- Task: take the torque of a worm gearbox down to the disc brush of a floor scrubber, and hang the brush's driver from the gearbox.
- Datum: the gearbox's lower face. Its hollow output shaft is 63 mm long with a 14 mm bore and a 5 mm keyway. Its own bearings carry the brush.
- Below the gearbox lies an 8 mm plate with a 30 mm opening.
- The driver is an aluminium hub, 20 mm long, with a 15 mm bore and a 5 mm keyway. Its upper face must sit 14 mm below the datum.
- Torque 5 N m, 10 N m peak, at 200 rpm, in either direction.
- Water and detergent spray from below.
- Must come apart with hand tools. 400 a year.

A 20 mm collar, 14 mm long, sets the driver's distance: its top bears on the gearbox and its bottom on the driver. It passes the plate's opening with 5 mm to spare.

Above the collar the shaft is 14 mm thick and 62.5 mm long, below it 15 mm thick and 19.5 mm long. Each seat is half a millimetre shorter than its hub, so a washer and an M5 screw in the shaft's end clamp the hub and not the shaft.

Keys of 5 mm carry the torque, 25 mm long in the gearbox and 14 mm in the driver. The short one is the tighter case: 10 N m at 7.5 mm radius is 1,330 N on 9 × 2 mm of straight flank, or 74 MPa, which the aluminium hub bears.

Stainless 303 turns easily and does not rust. Wet with detergent, though, the aluminium driver corrodes against it and can seize, so the driver's seat must be coated with waterproof grease at assembly, and again whenever the driver has been off. The shaft is turned and tapped from both ends; then the keyseats are milled.

CAD program (FreeCAD, mm):

```python
"""Brush shaft."""

import FreeCAD as App
import Part
from FreeCAD import Vector

KEY_W, KEY_DEPTH = 5, 3                     # DIN 6885
UP = Vector(0, 0, 1)
DOWN = Vector(0, 0, -1)


def spot(point, up=UP):
    """A place at a point, with its z axis along up."""
    return App.Placement(Vector(*point), App.Rotation(UP, up))


def blind_holes(places, d, depth):
    """Tapped holes, whose core runs on for three pitches and ends in the drill's point."""
    tap = tap_shape(d, depth)
    return [tap.transformed(p.toMatrix()) for p in places]


PITCH = {3: 0.5, 4: 0.7, 5: 0.8, 6: 1, 8: 1.25}


def tap_shape(d, depth):
    core, end = (d - PITCH[d]) / 2, depth + 3 * PITCH[d]
    return turned([(0, 1), (d / 2, 1), (d / 2, -depth), (core, -depth), (core, -end), (0, -end - 0.6 * core)])


def turned(profile):
    """A round piece from its half section (r, z)."""
    points = [Vector(r, 0, z) for r, z in profile]
    face = Part.Face(Part.makePolygon(points + points[:1]))
    return face.revolve(Vector(0, 0, 0), Vector(0, 0, 1), 360)


def keyseat(z, d, length):
    """A seat for a 5 mm key on the +x side of a shaft, about the height z."""
    x, r = d / 2 - KEY_DEPTH, KEY_W / 2
    low, high = z - length / 2, z + length / 2
    a, b = Vector(x, -r, low + r), Vector(x, r, low + r)
    c, e = Vector(x, r, high - r), Vector(x, -r, high - r)
    slot = Part.Wire([
        Part.Arc(a, Vector(x, 0, low), b).toShape(),
        Part.LineSegment(b, c).toShape(),
        Part.Arc(c, Vector(x, 0, high), e).toShape(),
        Part.LineSegment(e, a).toShape(),
    ])
    return Part.Face(slot).extrude(Vector(KEY_W, 0, 0))


BRUSH_SHAFT = [(0, -33.5), (6.8, -33.5), (7.49, -32.8), (7.49, -14), (10, -14), (10, 0), (6.99, 0), (6.99, 61.8), (6.3, 62.5), (0, 62.5)]
BRUSH_KEYS = [(14, 28, 25), (15, -24, 14)]

part = turned(BRUSH_SHAFT)
for d, z, length in BRUSH_KEYS:
    part = part.cut(keyseat(z, d, length))
for hole in blind_holes([spot((0, 0, BRUSH_SHAFT[-1][1])), spot((0, 0, BRUSH_SHAFT[0][1]), DOWN)], 5, 12):
    part = part.cut(hole)

result = part
Part.show(result)
```
